Inside a cargo drone, a plywood deck ties the frames that hold the batteries and cargo. Two supports, one on each side, must hang that deck on the tubes that join the wings.
- Datum: deck's top face, under the front tube's axis.
- Front tube: 33 mm outside, axis 22 mm up. Rear tube: 14 mm outside, 144 mm behind it, axis 19.5 mm up. Both are carbon and run straight across the aircraft.
- The deck is 4 mm thick, with slots 20.2 x 4.2 mm centred 0, 72 and 144 mm behind the datum.
- The fuselage skin leaves about 45 mm above the deck.
- At 3 g, 19.6 kg of batteries and cargo put up to 290 N on each support.
- Dry interior, vibration from the rotors.
- 300 a year.

All the load lies in one plane, between two tubes and a deck, so a flat plate does the job. I cut it from 4 mm plywood by laser, which fits the deck's slots and bonds to both wood and carbon.

A ring closes round each tube, with 0.1 mm of room all round for glue. A closed ring holds the deck in both directions, in flight and on landing. The rings are 4.9 mm wide. If the front one took all 290 N, its two sides would see 290 / (2 × 4.9 × 4) = 7.4 MPa, modest for plywood.

A broad upright leads from each ring down to a strip 8 mm high, which joins them along the deck. Three tabs, 20 mm wide, enter the slots and spread the pull. The front ring's top stands 43.5 mm above the deck, just inside the room.

CAD program (CadQuery, mm):

```python
"""Spar hanger. Carries the deck, and with it both bulkheads, on the wing sleeves.

x points forward and y up, both from the aircraft's origin; the brief's datum lies at x = 4, y = 300.
"""

import cadquery as cq

HULL = 1.15
BOND = 0.12
SEAM = 0.05
PLY = 4
TAB_W = 20
DECK_Z = 298
HANGER_TABS = (-140, -68, 4)
WING_Z = 314
ROOT_X = 150
MAIN_SPAR = (4, 8, 33, 30, ROOT_X, 870)
REAR_SLEEVE = (-140, 5.5, 14, 12, ROOT_X, 350)
STUB_INSIDE_X = ROOT_X - SEAM - HULL - BOND
MAIN_SLEEVE, CROSS_SLEEVE = ((*tube[:4], -STUB_INSIDE_X, STUB_INSIDE_X) for tube in (MAIN_SPAR, REAR_SLEEVE))

foot = DECK_Z + PLY / 2
hanger = (
    cq.Workplane("XY", origin=(0, 0, -PLY / 2))
    .moveTo((HANGER_TABS[0] + HANGER_TABS[-1]) / 2, foot)
    .rect(HANGER_TABS[-1] - HANGER_TABS[0], 8, centered=(True, False))
    .extrude(PLY)
    .pushPoints([(y, DECK_Z) for y in HANGER_TABS])
    .rect(TAB_W, PLY)
    .extrude(PLY)
)
for y, z, d, *_ in (MAIN_SLEEVE, CROSS_SLEEVE):
    hanger = (
        hanger.moveTo(y, foot)
        .rect(d + 10, WING_Z + z - foot, centered=(True, False))
        .extrude(PLY)
        .moveTo(y, WING_Z + z)
        .circle(d / 2 + 5)
        .extrude(PLY)
        .moveTo(y, WING_Z + z)
        .circle(d / 2 + 0.1)
        .cutThruAll()
    )

result = hanger
```
